The head beam of a driverless truck is a box that carries its navigation scanner, lamp and radio. Front and back plates, 3 mm thick and 124 mm apart over their outsides, are welded to your part, which forms the ends and the top. The underside stays open for a screwed cover.

Datum: the middle of the beam's underside. The beam is 760 mm long.

- The scanner post's foot, 110 mm wide, stands at the middle, 164 mm up, on four M6 screws at 86 × 72 mm. A cable grommet for a 25 mm hole, with a 30 mm rim, sits 73 mm to the left.
- The lamp stands 255 mm to the right, 86 mm up: four M4 screws on a 50 mm circle and a 12 mm cable hole.
- The radio, 150 mm wide, is centred 250 mm to the left, 86 mm up, on two M4 screws 100 mm apart.

The equipment weighs about 3 kg. Damp rooms; 150 a year.

Two levels and two ends can be one strip of sheet, folded six times, so nothing on top needs a seam across it. S235, 3 mm thick, matches the plates it is welded to. The strip is 118 mm wide and fits between them.

The equipment sets the folds. The raised flat runs 95 mm each way from the middle, because the grommet's rim reaches 88 mm. The slopes come down at 168 mm, 7 mm short of the radio's end at 175 mm. That makes them about 47° steep. All bends have a 3 mm inside radius.

Holes for grommet, lamp and radio are laser-cut in the flat sheet. The post's four screws go into clinch nuts pressed in from below, so nobody holds a spanner inside the beam. Their 8.75 mm holes are drilled, since clinch nuts need a close, clean hole.

The model, in build123d:

```python
"""Beam top. Folded over the hump; z runs from the back plate to the front plate."""

from math import atan2, cos, radians, sin, tan
from build123d import *

SIDES = (-1, 1)
CLEAR = {3: 3.4, 4: 4.5, 5: 5.5, 6: 6.6, 8: 9, 10: 11, 12: 13.5}
CLINCH_HOLE = 8.75  # M6 self-clinching nut
BEAM_X, BEAM_Y, BEAM_Z, BEAM_T, BEAM_BEND = 380, (-410, -286), (1504, 1590), 3, 3
HUMP_FOOT = 168
HUMP_X = 95
HUMP_Z = 1668
BEAM_IN = BEAM_Y[1] - BEAM_Y[0] - 2 * BEAM_T
POST_SCREWS = (86, 72)
LAMP_X = 255
LAMP_PCD = 50
RADIO_X = -250
RADIO_PITCH = 100
GLAND_X = -73
GROMMET_HOLE = 25


def facing(at, way, x=None):
    """A place whose z points that way."""
    return Plane(at, x_dir=x or ((0, 1, 0) if abs(way[0]) > 0.9 else (1, 0, 0)), z_dir=way).location


def grid(w, h, at=(0, 0)):
    return [(at[0] + i * w / 2, at[1] + j * h / 2) for i in SIDES for j in SIDES]


def pair(w, at=(0, 0)):
    return [(at[0] + i * w / 2, at[1]) for i in SIDES]


def polar(r, angle, at=(0, 0)):
    return (at[0] + r * cos(radians(angle)), at[1] + r * sin(radians(angle)))


def circle(pcd, count, start=0, at=(0, 0)):
    return [polar(pcd / 2, start + 360 * k / count, at) for k in range(count)]


def mirrored(*half):
    """The corners of an outline that is symmetric about x = 0."""
    return [*half, *((-x, y) for x, y in half[::-1] if x)]


def holes(d, spots, place=Location(), depth=None):
    """Holes in the open part, through or so deep under the plane of place."""
    with Locations(*(place * Pos(*p) for p in spots)):
        Hole(d / 2, depth)


def strip(line, t):
    """The section of sheet t thick about its middle line."""
    with BuildSketch() as section:
        trace(line, line_width=t)
    return section.sketch


def bent_line(corners, radius):
    with BuildLine() as line:
        FilletPolyline(*corners, radius=radius)
    return line.wire()


def beam_corners(inset):
    """The beam's outline from one lower corner over the top to the other."""
    shift = inset * tan(atan2(HUMP_Z - BEAM_Z[1], HUMP_FOOT - HUMP_X) / 2)
    low, top, hump = 0, BEAM_Z[1] - BEAM_Z[0] - inset, HUMP_Z - BEAM_Z[0] - inset
    return mirrored((inset - BEAM_X, low), (inset - BEAM_X, top), (shift - HUMP_FOOT, top), (shift - HUMP_X, hump))


def beam_line():
    return bent_line(beam_corners(BEAM_T / 2), BEAM_BEND + BEAM_T / 2)


top, hump = facing((0, BEAM_Z[1] - BEAM_Z[0], BEAM_IN / 2), (0, 1, 0)), facing((0, HUMP_Z - BEAM_Z[0], BEAM_IN / 2), (0, 1, 0))
with BuildPart() as sheet:
    extrude(strip(beam_line(), BEAM_T), amount=BEAM_IN, dir=(0, 0, 1))
    holes(CLINCH_HOLE, grid(*POST_SCREWS), hump, BEAM_T)
    holes(GROMMET_HOLE, [(GLAND_X, 0)], hump, BEAM_T)
    holes(CLEAR[4], circle(LAMP_PCD, 4, 45, (LAMP_X, 0)) + pair(RADIO_PITCH, (RADIO_X, 0)), top, BEAM_T)
    holes(12, [(LAMP_X, 0)], top, BEAM_T)

result = sheet.part
```
